Water at 8 bar comes to a robot's monitor from a hose behind it and must turn sideways into the valve, through a hand-operated ball valve that this body houses. The datum is the centre of its face on the valve: a 62 mm port with four M8 threads, 50 mm apart along the hose and 102 mm in height. The hose's axis runs rearward, 55 mm out from that face. On it, 120 mm back, sits an 80 mm ball of 52 mm bore between two 84 mm seats, the front one backed at 84 mm. Its 14 mm stem rises to a 62 mm bonnet, 62 mm above the axis, held by two M6 screws on a 44 mm circle. The hose's tail, 84 mm across with an O-ring at 164 mm, enters from the rear end at 190 mm; three M8 set screws at 178 mm hold it against 4.4 kN. Thirty are made a year.

A bent passage that opens into a valve chamber can't be bored from bar, and at 30 a year a sand casting with one core makes it in one piece. A356 is cast, milled on its faces, bored, tapped and powder coated outside the seats.

The bend has a 45 mm radius and a 7 mm wall. The chamber is 108 mm across, so at 55 mm from the flange it just clears the valve's face. That leaves 12 mm of wall round the 84 mm bore. Near the rear end it is 8.7 mm; pressure asks for far less, but the set screws need thread.

All of ball, seats and tail enter from the rear, through one straight bore that ends in the front seat's shoulder. The first 19 mm are 1.6 mm wider, so the O-ring passes the set screws' holes untouched, and a 30° lead-in then squeezes it. The stem's bore has a lead-in too. Spot faces of 15 mm seat the flange screws' heads beside the bend.

The model, in CadQuery:

```python
"""Inlet body left. An elbow with a ball valve, the origin on its flange; the right one has a branch toward the front."""

from math import radians, tan
import cadquery as cq

PITCH = {4: 0.7, 5: 0.8, 6: 1, 8: 1.25, 10: 1.5, 12: 1.75, 16: 2}
CLEAR = {4: 4.5, 5: 5.5, 6: 6.6, 8: 9, 10: 11, 12: 13.5, 16: 18}
EASE, EASE_L = 1.6, 0.8 / tan(radians(30))  # a seal's bore is so much wider where screws enter it, and narrows by a 30 degree lead-in
STEM_LEAD = 20  # degrees of the lead-in for the stem's thin O-ring, ISO 3601-2
STEM_LEAD_L = EASE / 2 / tan(radians(STEM_LEAD))
DRAFT = 1.5
PAD = (90, 124)
PAD_SCREWS = (25, 51)
PORT_D = 62
SEAT_OD = 84
INLET_FLANGE, INLET_BEND, INLET_OD, CHAMBER_OD, INLET_END = 10, 45, 76, 108, 190
INLET_X = INLET_FLANGE + INLET_BEND
GATE_Y = 120
GATE_BORE = 52
GATE_SEAT_BACK = 36
GATE_STEM = 14
BONNET_Z = 62
BONNET_D = 62
BONNET_PCD = 44
SWIVEL_PIN_Y = 178
INLET_EASED = 19
GATE_SEAT_Y = GATE_Y - GATE_SEAT_BACK
BONNET_SCREWS = (-45, 135)
SWIVEL_PINS = (90, 210, 330)


def pipe(start, end, d):
    """A round solid of diameter d along the inlet's bend, from x = start to y = end."""
    path = (
        cq.Workplane("XY")
        .moveTo(start, 0)
        .lineTo(INLET_FLANGE, 0)
        .tangentArcPoint((INLET_X, INLET_BEND), relative=False)
        .lineTo(INLET_X, end)
    )
    mouth = cq.Plane(origin=(start, 0, 0), xDir=(0, 0, 1), normal=(1, 0, 0))
    return cq.Workplane(mouth).circle(d / 2).sweep(path)


# A cast pad that tapers both ways from the parting plane
pad = (
    cq.Workplane("XY", origin=(INLET_FLANGE / 2, 0, 0))
    .placeSketch(cq.Sketch().rect(INLET_FLANGE + 6, PAD[0]).vertices().fillet(3))
    .extrude(PAD[1] / 2, taper=DRAFT)
    .mirror("XY", union=True)
)

chamber = (
    cq.Workplane("XY", origin=(INLET_X, 0, 0))
    .moveTo(0, 52)
    .lineTo((INLET_OD - 6) / 2, 52)
    .radiusArc((CHAMBER_OD / 2, 96), -62)
    .lineTo(CHAMBER_OD / 2, 148)
    .lineTo((CHAMBER_OD - 5) / 2, 156)
    .lineTo((CHAMBER_OD - 5) / 2, INLET_END)
    .lineTo(0, INLET_END)
    .close()
    .revolve(360, (0, 0), (0, 1))
)

# A cast boss, widening below its face
boss = cq.Solid.makeCone(
    BONNET_D / 2 + 30 * tan(radians(DRAFT)), BONNET_D / 2, 30, cq.Vector(INLET_X, GATE_Y, BONNET_Z - 30)
)

# The inside corner round the boss is filleted
body = (
    pad.union(pipe(4, 60, INLET_OD))
    .union(chamber)
    .union(boss)
    .edges(
        cq.selectors.BoxSelector(
            (INLET_X - 35, GATE_Y - 35, 40), (INLET_X + 35, GATE_Y + 35, BONNET_Z - 2), boundingbox=True
        )
    )
    .fillet(3)
)

# The passage, with the gate's seat and the bore that an O-ring is pushed into
gate = (
    cq.Workplane("XY", origin=(INLET_X, 0, 0))
    .polyline(
        [
            (0, 56),
            (PORT_D / 2, 56),
            (GATE_BORE / 2, 72),
            (GATE_BORE / 2, GATE_SEAT_Y),
            (SEAT_OD / 2, GATE_SEAT_Y),
            (SEAT_OD / 2, INLET_END - INLET_EASED - EASE_L),
            ((SEAT_OD + EASE) / 2, INLET_END - INLET_EASED),
            ((SEAT_OD + EASE) / 2, INLET_END - EASE_L),
            (SEAT_OD / 2 + EASE, INLET_END),
            (0, INLET_END),
        ]
    )
    .close()
    .revolve(360, (0, 0), (0, 1))
)
body = body.cut(pipe(-5, 56, PORT_D).union(gate))

# The flange's face and its screws
body = body.cut(cq.Workplane("YZ").rect(PAD[0] + 10, PAD[1] + 10).extrude(-5))
body = (
    body.copyWorkplane(cq.Workplane("YZ", origin=(INLET_FLANGE + 5, 0, 0)))
    .rarray(2 * PAD_SCREWS[0], 2 * PAD_SCREWS[1], 2, 2)
    .cboreHole(CLEAR[8], 15, 5, INLET_FLANGE + 5)
)

pin = cq.Workplane("YZ", origin=(INLET_X + CHAMBER_OD / 2 - 15, SWIVEL_PIN_Y, 0)).circle(4).extrude(15)
for angle in SWIVEL_PINS:
    body = body.cut(pin.rotate((INLET_X, 0, 0), (INLET_X, 1, 0), angle))

stem = (
    cq.Workplane("XZ", origin=(INLET_X, GATE_Y, BONNET_Z))
    .polyline(
        [(0, -25), (GATE_STEM / 2, -25), (GATE_STEM / 2, -STEM_LEAD_L), ((GATE_STEM + EASE) / 2, 0), (0, 0)]
    )
    .close()
    .revolve(360, (0, 0), (0, 1))
)
body = body.cut(stem)

# M6 holes that end in the drill's point
drill = 6 - PITCH[6]
drilled = 10 + 2 * PITCH[6]
tap = (
    cq.Workplane("XZ", origin=(INLET_X + BONNET_PCD / 2, GATE_Y, BONNET_Z))
    .polyline(
        [(0, 0), (3, 0), (3, -10), (drill / 2, -10), (drill / 2, -drilled), (0, -drilled - 0.3 * drill)]
    )
    .close()
    .revolve(360, (0, 0), (0, 1))
)
for angle in BONNET_SCREWS:
    body = body.cut(tap.rotate((INLET_X, GATE_Y, 0), (INLET_X, GATE_Y, 1), angle))

result = body
```
